Walls of a control cabinet on a welding robot's carriage. Datum: centre of the plan, underside; y runs to the back. Sizes in mm.

- Floor and roof, each 553 × 420 × 2, close a height of 741. A 3 mm frame closes the front.
- Left wall: plug-panel opening, y 10 to 163, z 120 to 542. Grommets at z 50: 36 at y −31 and −81, 28 at −130, 22 at −170.
- Right wall, centres (y, z):
  - 120 fan inside, 150 filter outside (−85, 588), screws 105 square.
  - Isolator, 60 square (−130, 198), screws 78 square.
  - Release box (−125, 388), two screws 214 apart in height, gland (−125, 318).
  - Resistors, 4.2 kg (85, 388), screws 130 × 314, gland (40, 254).
- Glands 24; all screws M4, driven from outside.
- IP54; 60 a year.

Every seam is a place for dust to enter, so back and both sides are one sheet. It is 2 mm DC01, laser cut flat with all its openings, then bent twice into a U. Floor, roof and front frame are then welded on. The shell is 737 mm high, between the two 2 mm plates, and stops 3 mm short at the front for the frame.

In 2 mm sheet an M4 thread would have fewer than three turns. The ten holes for isolator, release box and resistors are therefore 5.4 mm, for nuts pressed in from behind. The fan's own screws pass through 4.5 mm holes.

Nine slots of 84 × 6 mm let the fan blow out through the filter and keep fingers away from it. Gland holes are 25 mm, 1 mm over the glands.

The model, in FreeCAD:

```python
"""Cabinet shell."""

import FreeCAD as App
import Part
from FreeCAD import Vector

CLEAR = {3: 3.4, 4: 4.5, 5: 5.5, 6: 6.6, 8: 9, 10: 11, 12: 13.5, 16: 17.5}
CLINCH = {4: (5.4, 7.9, 2), 6: (8.7, 11, 4)}  # self-clinching nut: shank, body, height


def grid(spot, across, along):
    y, z = spot
    return [(y + i * across / 2, z + j * along / 2) for i in ((-1, 1) if across else (0,)) for j in ((-1, 1) if along else (0,))]


CABINET_X, CABINET_Y, CABINET_Z, SHEET_T, FRAME_T = (1792, 2345), (-385, 35), (592, 1333), 2, 3
FAN = 120
FAN_AT = (-260, 1180)
VENT = (70, 6)
RECESS_Y, RECESS_Z = (-165, -12), (712, 1134)
GROMMETS, GROMMET_Z = {-206: 36, -256: 36, -305: 28, -345: 22}, 642
ISOLATOR = 60
ISOLATOR_PLATE = 92
ISOLATOR_AT = (-305, 790)
RELEASE_BOX, RELEASE_AT, RESISTOR_BANK, RESISTOR_AT, GLAND_D = (64, 200, 50), (-300, 980), (170, 300, 70), (-90, 980), 24


def middle(span):
    return (span[0] + span[1]) / 2


def size(span):
    return span[1] - span[0]


def both(width, about=0):
    return about - width / 2, about + width / 2


ISOLATOR_SCREWS = grid(ISOLATOR_AT, ISOLATOR_PLATE - 14, ISOLATOR_PLATE - 14)
RELEASE_SCREWS = grid(RELEASE_AT, 0, RELEASE_BOX[1] + 14)
RESISTOR_SCREWS = grid(RESISTOR_AT, RESISTOR_BANK[0] - 40, RESISTOR_BANK[1] + 14)
RELEASE_GLAND = (RELEASE_AT[0], RELEASE_AT[1] + 30 - RELEASE_BOX[1] / 2)
RESISTOR_GLAND = (RESISTOR_AT[0] + 40 - RESISTOR_BANK[0] / 2, RESISTOR_AT[1] + 16 - RESISTOR_BANK[1] / 2)
SIDE_SCREWS = ISOLATOR_SCREWS + RELEASE_SCREWS + RESISTOR_SCREWS
FAN_SCREWS = grid(FAN_AT, FAN - 15, FAN - 15)

# spans in x that pass through each side wall
LEFT_WALL = (CABINET_X[0] - 1, CABINET_X[0] + SHEET_T + 1)
RIGHT_WALL = (CABINET_X[1] - SHEET_T - 1, CABINET_X[1] + 1)


def block(x, y, z, r):
    """A block between two x, two y and two z; r rounds the edges that run along x."""
    box = Part.makeBox(size(x), size(y), size(z), Vector(x[0], y[0], z[0]))
    edges = [e for e in box.Edges if abs(e.Vertexes[0].X - e.Vertexes[1].X) > 1e-6]
    return box.makeFillet(r, edges)


def drill(wall, spots, d):
    """Cylinders along x through a side wall, one at each (y, z) spot."""
    return [Part.makeCylinder(d / 2, size(wall), Vector(wall[0], y, z), Vector(1, 0, 0)) for y, z in spots]


CABINET_AT = Vector(middle(CABINET_X), middle(CABINET_Y), CABINET_Z[0])
CABINET_H = size(CABINET_Z) - 2 * SHEET_T

w, d = size(CABINET_X) / 2, size(CABINET_Y) / 2


def bend_edges(shape, y):
    """The upright edges at y."""
    return [e for e in shape.Edges if abs(e.Length - CABINET_H) < 1e-6 and abs(e.CenterOfMass.y - y) < 1e-6
            and abs(e.Vertexes[0].Z - e.Vertexes[1].Z) > 1]


# sheet folded to a U, bent with an inside radius SHEET_T
section = [
    (w, FRAME_T - d),
    (w, d),
    (-w, d),
    (-w, FRAME_T - d),
    (-w + SHEET_T, FRAME_T - d),
    (-w + SHEET_T, d - SHEET_T),
    (w - SHEET_T, d - SHEET_T),
    (w - SHEET_T, FRAME_T - d),
]
outline = Part.makePolygon([Vector(x, y, SHEET_T) for x, y in section + section[:1]])
shell = Part.Face(outline).extrude(Vector(0, 0, CABINET_H))
shell = shell.makeFillet(SHEET_T, bend_edges(shell, d - SHEET_T))
shell = shell.makeFillet(2 * SHEET_T, bend_edges(shell, d))

cuts = [block(LEFT_WALL, RECESS_Y, RECESS_Z, 3)]
for y, hole in GROMMETS.items():
    cuts += drill(LEFT_WALL, [(y, GROMMET_Z)], hole)
cuts += drill(RIGHT_WALL, FAN_SCREWS, CLEAR[4])
cuts.append(block(RIGHT_WALL, both(ISOLATOR + 2, ISOLATOR_AT[0]), both(ISOLATOR + 2, ISOLATOR_AT[1]), 4))
cuts += drill(RIGHT_WALL, [RELEASE_GLAND, RESISTOR_GLAND], GLAND_D + 1)
cuts += drill(RIGHT_WALL, SIDE_SCREWS, CLINCH[4][0])
for k in range(-4, 5):  # guard slots of the fan
    cuts.append(block(RIGHT_WALL, both(VENT[0] + 14, FAN_AT[0]), both(VENT[1], FAN_AT[1] + 11 * k), 2))

result = shell.cut([c.translated(-CABINET_AT) for c in cuts])
Part.show(result)
```
